- Joins a drone's motor to its arm and shelters the motor's electronics. 2,000 a year.
- Datum: centre of the motor's seat, z toward the motor.
- Motor: 57 mm across, with a 19 mm spigot 2 mm long, four M3 screws on a 30 mm circle at 45°, and a 7.8 mm lead passage at x = 22.4.
- Arm: a 22 x 20 mm carbon tube along x at z = -22, ending at x = -28.5. The circuit board's wires come through it. A 2.5 mm hole in its wall at x = -44, on the side away from the motor, sets the motor's tilt.
- Circuit board: 51 mm disc at z = -35, with screws at y = ±21.5 and four notches of 3.5 mm radius, centred at radius 24.2, at 45°, to clear the lid's screws.
- Lid: closes the end at z = -39 and slips over a 57 mm outside. Some lids have four 2.2 mm screws at radius 24.2, at 45°, and carry a landing leg with its foot at x = 7.
- Lamp: a lens with a 10 mm barrel, its flange seated at x = 30, z = -22, facing away from the arm.
- Loads: 37 N thrust either way along z, 1 N m torque; on a leg, up to the aircraft's whole weight of 65 N. Rain, -20 to 50 °C.

Motor seat, tube socket, board posts and lamp seat in one piece call for moulding, and 2,000 a year supports the tool. PA6-GF30 stays stiff beside a warm motor.

The body is a cup 57 mm across and 39 mm deep with walls of about 2 mm. Its floor, under the motor, is 3 mm. The open end lets the core form the hollow, the bosses and the motor's holes; two slides shape the outside.

The socket reaches to x = -54, so it holds 25.5 mm of tube. At its mouth the thrust bends the joint with 37 N x 54 mm = 2 N m. The aircraft's weight on one leg bends it twice as hard, with 65 N x 61 mm = 4 N m. Even if the thin mouth, 25 mm outside and 22.2 mm inside, took all of that, it would see about 7 MPa, and moist PA6-GF30 bears some 100 MPa. The socket thickens from 25 mm to more than 32 mm where it runs into the cup. Its bore is drilled in a jig to 22.2 mm, leaving 0.1 mm a side for epoxy. A rivet through the 2.5 mm hole fixes the tilt and backs up the glue.

Four lid bosses stand in every pod, so one moulding suits all lids.

CAD program (FreeCAD, mm):

```python
"""Pod. z = 0 is the motor's seat, and the tube comes in from -x."""

import math
import FreeCAD as App
import Part
from FreeCAD import Vector

WALL = 2.0
DEEP_DRAFT = 0.55
PILOT = 1.8
BOSS = 5.0
M3_PASS = 3.4
TUBE_BORE = 20
SOCKET_D = 25.4 * 7 / 8
RIVET_HOLE = 2.5
RIVET_IN = 10
POD_MOUTH = 25.2
POD_D = 57
POD_L = 39
POD_ARM_Z = -22
POD_FLOOR = 3
POD_SOCKET = 54
POD_BOSS_R = 24.2
LAMP_FRAME = (20, 29)
LAMP_WINDOW = (14, 22)
LAMP_FACE = 31
LENS_D = 10
DRIVE_Z = -35
DRIVE_SCREWS = [(0, 21.5), (0, -21.5)]
MOTOR_PCD = 30
MOTOR_PILOT = 19
LEAD_HOLE = 7.8
LEAD_AT = (22.4, 0)


def tan(degrees):
    return math.tan(math.radians(degrees))


def polar(radius, degrees):
    return radius * math.cos(math.radians(degrees)), radius * math.sin(math.radians(degrees))


def outline(points, radii):
    """A closed wire through the points, with a radius for each corner (0 is sharp)."""
    corners = []
    for i, (p, r) in enumerate(zip(points, radii)):
        if not r:
            corners.append((p, p, None))
            continue
        a = (points[i - 1] - p).normalize()
        b = (points[(i + 1) % len(points)] - p).normalize()
        half = a.getAngle(b) / 2
        start = p + a * (r / math.tan(half))
        end = p + b * (r / math.tan(half))
        middle = p + (a + b).normalize() * (r / math.sin(half) - r)
        corners.append((start, end, Part.Arc(start, middle, end).toShape()))
    edges = []
    for i, (start, end, arc) in enumerate(corners):
        if arc:
            edges.append(arc)
        edges.append(Part.LineSegment(end, corners[(i + 1) % len(corners)][0]).toShape())
    return Part.Wire(edges)


def rounded(x, width, height, radius):
    """A rounded rectangle across x, centred on the arm's axis."""
    points = [Vector(x, i * width / 2, POD_ARM_Z + j * height / 2) for i, j in ((-1, -1), (1, -1), (1, 1), (-1, 1))]
    return outline(points, [radius] * 4)


def rib(x, y, tip, root):
    """An upright rib with draft: x and y are its extent at the tip."""
    wires = []
    for z, grow in ((tip, 0), (root, abs(tip - root) * tan(DEEP_DRAFT))):
        x0, x1 = x[0] - grow, x[1] + grow
        y0, y1 = y[0] - grow, y[1] + grow
        wires.append(Part.makePolygon([Vector(x0, y0, z), Vector(x1, y0, z), Vector(x1, y1, z), Vector(x0, y1, z), Vector(x0, y0, z)]))
    return Part.makeLoft(wires, True, True)


def peg(at, way, diameter, length, draft=0.0):
    """A boss or a hole from a point along a way; draft widens it as it goes."""
    if draft:
        return Part.makeCone(diameter / 2, diameter / 2 + length * tan(draft), length, Vector(*at), Vector(*way))
    return Part.makeCylinder(diameter / 2, length, Vector(*at), Vector(*way))


def turned(profile):
    """A revolve of (diameter, distance from the mouth) corners about the arm's axis."""
    points = [Vector(p[1] - POD_SOCKET, 0, POD_ARM_Z + p[0] / 2) for p in profile]
    radii = [p[2] if len(p) > 2 else 0 for p in profile]
    return Part.Face(outline(points, radii)).revolve(Vector(*mouth), Vector(*AFT), 360)


UP = (0, 0, 1)
DOWN = (0, 0, -1)
FORE = (-1, 0, 0)
AFT = (1, 0, 0)
POD_RIVET = (RIVET_IN - POD_SOCKET, 0, POD_ARM_Z - POD_MOUTH / 2)


def rivet_hole(place):
    x, y, z = place
    return peg((x, y, z - 1), UP, RIVET_HOLE, 5)


def pod_bosses():
    """The bosses' centres, 0.005 in from POD_BOSS_R to stand clear of the room's rim."""
    return [polar(POD_BOSS_R - 0.005, 45 + 90 * i) for i in range(4)]


def motor_screws():
    return [polar(MOTOR_PCD / 2, 45 + 90 * i) for i in range(4)]


def pod_room():
    return peg((0, 0, -POD_L), UP, POD_D - 2 * WALL + 0.4, POD_L - POD_FLOOR, -DEEP_DRAFT)


drilled = True

mouth = (-POD_SOCKET, 0, POD_ARM_Z)
pod = peg((0, 0, 0), DOWN, POD_D, POD_L)
pod = pod.fuse(turned([(0, 0), (POD_MOUTH - 0.3, 0), (POD_MOUTH + 0.1, 18, 28), (32.6, 27.5), (33.4, 33), (0, 33)])).removeSplitter()
lamp = Part.makeLoft([rounded(x, LAMP_FRAME[0] + grow, LAMP_FRAME[1] + grow, 3) for x, grow in ((LAMP_FACE, 0), (POD_D / 2 - 3, 1.5))], True, True)
pod = pod.fuse(lamp).removeSplitter()
pod = pod.cut(Part.Face(rounded(LAMP_FACE - 1, *LAMP_WINDOW, 2)).extrude(Vector(1, 0, 0)))
pod = pod.cut([pod_room(), peg((LAMP_FACE, 0, POD_ARM_Z), FORE, LENS_D + 0.2, 7, -DEEP_DRAFT)]).removeSplitter()
depth = POD_SOCKET - POD_D / 2
pod = pod.cut([peg(mouth, AFT, SOCKET_D - 0.2, depth, -DEEP_DRAFT), peg(mouth, AFT, TUBE_BORE + 0.7, depth + 6, -DEEP_DRAFT)]).removeSplitter()
if drilled:
    pod = pod.cut(turned([(0, 0), (SOCKET_D, 0), (SOCKET_D, depth), (0, depth + 0.3 * SOCKET_D)])).removeSplitter()
    pod = pod.cut(rivet_hole(POD_RIVET)).removeSplitter()
for x, y in pod_bosses():
    # the boss's seam faces the pod's axis, away from the wall
    boss = peg((x, y, -POD_L), UP, BOSS, POD_L - 1, DEEP_DRAFT)
    boss = boss.rotated(Vector(x, y, 0), Vector(*UP), math.degrees(math.atan2(-y, -x)))
    pod = pod.fuse(boss).removeSplitter()
    pod = pod.cut(peg((x, y, -POD_L), UP, PILOT, 12, -DEEP_DRAFT)).removeSplitter()
for x, y in DRIVE_SCREWS:
    pod = pod.fuse([
        peg((x, y, DRIVE_Z), UP, BOSS, -DRIVE_Z - 1, DEEP_DRAFT),
        rib((x - 0.5, x + 0.5), sorted((y, math.copysign(POD_D / 2 - 1.5, y))), DRIVE_Z + 1, -1),
    ]).removeSplitter()
    pod = pod.cut(peg((x, y, DRIVE_Z), UP, PILOT, 12, -DEEP_DRAFT)).removeSplitter()
holes = [peg((0, 0, 0), DOWN, MOTOR_PILOT + 0.2, POD_FLOOR)]
holes += [peg((x, y, 0), DOWN, M3_PASS, POD_FLOOR) for x, y in motor_screws()]
holes.append(peg((*LEAD_AT, 0), DOWN, LEAD_HOLE, POD_FLOOR))
pod = pod.cut(holes).removeSplitter()

result = pod
Part.show(result)
```
